A cable chain hangs beside a robot's column, and its fixed end needs an anchor that also steadies the top of the hanging run. Measure from the column's side face and the chain's vertical centreline. The chain is 73 mm wide and 36 mm deep, and its centre is 56 mm out from the face. The end piece has a foot 23 mm behind the centreline, with two M5 threads 32 mm apart across the chain. The column offers two M5 threads, 7 mm higher than those, one 1 mm behind the centreline and one 19 mm in front. Chain and leads weigh less than 5 kg. Sixty a year are wanted, for dusty indoor use.

Less than 50 N hangs here, so stiffness and access decide the shape. A channel folded from 5 mm S235 sheet does both jobs in one piece: it holds the end and surrounds the chain on three sides.

The 57 mm leg lies on the column. The web reaches 103 mm out and meets the chain's foot. It stands 5 mm behind the links, so they hang free but can't swing far. The outer leg is 37 mm long and leaves 5.5 mm beside the chain. The channel is 300 mm tall.

Two 5.5 mm holes in the first leg and two in the web match the given threads. The outer leg would hide the rear column screw, so a 7 mm hole in front of it lets the key through. Laser cutting and three plain walls need no tool of their own.

CAD program (FreeCAD, mm):

```python
"""Chain guide. The column's side face is y = -160, the chain's centreline x = -35, and the guide's lower end z = 0."""

import math
import FreeCAD as App
import Part
from FreeCAD import Vector

CLEAR = {3: 3.4, 4: 4.5, 5: 5.5, 6: 6.6, 8: 9, 10: 11, 12: 13.5, 16: 17.5, 20: 22}
UP = Vector(0, 0, 1)
REAR = Vector(-1, 0, 0)
FAR = Vector(0, 1, 0)
NEAR = Vector(0, -1, 0)


def both(value, about=0):
    return (about - value, about + value)


COLUMN_HALF = 160
RIB_ZS = (840, 900, 1780, 2480)
CHAIN_FIXED_X = -35
CHAIN_R = 90
CHAIN_Y = -216
CHAIN_H = 36
CHAIN_END_T = 5
CHAIN_FIXED_LINKS, CHAIN_BEND_LINKS, CHAIN_BEND_Z = 6, 6, 1470
CHAIN_TURN = 180 / CHAIN_BEND_LINKS
CHAIN_PITCH = 2 * CHAIN_R * math.sin(math.radians(CHAIN_TURN / 2))
GUIDE_T, GUIDE_Z, GUIDE_H, GUIDE_LEG, GUIDE_OUT = 5, 1520, 300, 57, 103


def upright_edges(shape, x):
    """The guide's full-height edges at this x."""
    return [e for e in shape.Edges if abs(e.Length - GUIDE_H) < 1e-4 and abs(e.CenterOfMass.x - x) < 1e-4]


def drilled(shape, places, way, d, depth):
    """Holes down from a surface that faces that way."""
    return shape.cut([Part.makeCylinder(d / 2, depth, Vector(*p), -way) for p in places])


CHAIN_SCREW_YS, CHAIN_END_FACE = both(16), CHAIN_H / 2 + CHAIN_END_T
GUIDE_SCREW_XS = (-36, -16)
GUIDE_BACK = CHAIN_FIXED_X - CHAIN_END_FACE - GUIDE_T
FIXED_END_SCREWS = [(CHAIN_Y + y, CHAIN_BEND_Z + CHAIN_PITCH * (CHAIN_FIXED_LINKS + 0.5)) for y in CHAIN_SCREW_YS]

y0, y1 = -COLUMN_HALF, -COLUMN_HALF - GUIDE_OUT
section = [
    (GUIDE_BACK + GUIDE_LEG, y0),
    (GUIDE_BACK, y0),
    (GUIDE_BACK, y1),
    (GUIDE_BACK + GUIDE_LEG - 20, y1),
    (GUIDE_BACK + GUIDE_LEG - 20, y1 + GUIDE_T),
    (GUIDE_BACK + GUIDE_T, y1 + GUIDE_T),
    (GUIDE_BACK + GUIDE_T, y0 - GUIDE_T),
    (GUIDE_BACK + GUIDE_LEG, y0 - GUIDE_T),
]
guide = Part.Face(Part.makePolygon([Vector(x, y, 0) for x, y in section + section[:1]])).extrude(UP * GUIDE_H)

# the bends, with an inside radius of GUIDE_T
guide = guide.makeFillet(2 * GUIDE_T, upright_edges(guide, GUIDE_BACK))
guide = guide.makeFillet(GUIDE_T, upright_edges(guide, GUIDE_BACK + GUIDE_T))

guide = drilled(guide, [(x, y0, RIB_ZS[2] - GUIDE_Z) for x in GUIDE_SCREW_XS], FAR, CLEAR[5], GUIDE_T)
guide = drilled(guide, [(x, y1, RIB_ZS[2] - GUIDE_Z) for x in GUIDE_SCREW_XS[:1]], NEAR, 7, GUIDE_T)  # for the key
guide = drilled(guide, [(GUIDE_BACK, y, z - GUIDE_Z) for y, z in FIXED_END_SCREWS], REAR, CLEAR[5], GUIDE_T)

result = guide
Part.show(result)
```
